- Carries one rotor motor at the tip of a drone's arm. Datum: the motor's axis, with x along the arm.
- Above: a round pad, 40 mm in diameter, and the motor, held by four M3 screws from below on a 25 mm circle, at 45° to x.
- Below: two clamp halves, each 33 mm wide and 6 mm long, centred at x = ±23.5 mm. Each has two M3 threads, 27 mm apart across the arm.
- The 22 mm arm tube runs under the whole plate, its axis 12.5 mm below the plate's underside. The motor screws' heads must clear it.
- Load: 32 N upward thrust and 0.58 N m of motor torque.
- Outdoors in dry weather. Every gram here sits at the end of an arm.
- 800 a year.

The thrust enters at four screws and leaves at two clamps 47 mm apart, so this is a short beam. I rout it from 2 mm phenolic laminate, about half as dense as aluminium.

At the motor screws the moment is 16 N × 14.7 mm = 235 N mm. The section there has about 29 mm of width left beside the holes, which gives 12 MPa, far below the laminate's strength.

The plate is 56 x 35 mm, which covers both clamps. A 40 mm disc in the middle supports the whole pad, and 6 mm fillets blend it into the straight sides. All eight screw holes are 3.4 mm, so M3 screws pass freely. The button heads under the motor sit beside the tube's crown, where its curve leaves over 3 mm for a 1.65 mm head. There is also a 10 mm hole in the centre.

The part in build123d (millimetres):

```python
"""Motor plate."""

import math
from build123d import *

PLATE_T = 2
M3_CLEAR = 3.4
ARM_CLAMP_PITCH = 27
TIP_CLAMP = 23.5  # each side of the motor's axis
MOTOR_PLATE_L, MOTOR_PLATE_W = 56, 35
PAD_D = 40
LEAD_SLOT = 10
MOTOR_PCD = 25  # four M3, the usual face of a 35 mm outrunner


def polar(radius, angle):
    return radius * math.cos(math.radians(angle)), radius * math.sin(math.radians(angle))


def ring_of(radius, count, start=0.0):
    return [polar(radius, start + 360 * k / count) for k in range(count)]


def turned_to(angle, x, y):
    c, s = polar(1, angle)
    return x * c - y * s, x * s + y * c


def holes(points, diameter=M3_CLEAR):
    """Round holes in the sketch being drawn."""
    add([Pos(*point) * Face(Wire.make_circle(diameter / 2)) for point in points], mode=Mode.SUBTRACT)


def pair_across(radius, angle, pitch):
    return [turned_to(angle, radius, side * pitch / 2) for side in (-1, 1)]


MOTOR_SCREWS, TIP_SCREWS = ring_of(MOTOR_PCD / 2, 4, 45), [p for x in (-TIP_CLAMP, TIP_CLAMP) for p in pair_across(x, 0, ARM_CLAMP_PITCH)]

with BuildPart() as plate:
    with BuildSketch() as outline:
        RectangleRounded(MOTOR_PLATE_L, MOTOR_PLATE_W, 4)
        Circle(PAD_D / 2)
        fillet([v for v in outline.vertices() if abs(v.X) < PAD_D / 2 - 1], 6)
        holes([(0, 0)], LEAD_SLOT)
        holes(MOTOR_SCREWS + TIP_SCREWS)
    extrude(amount=PLATE_T)

result = plate.part
```
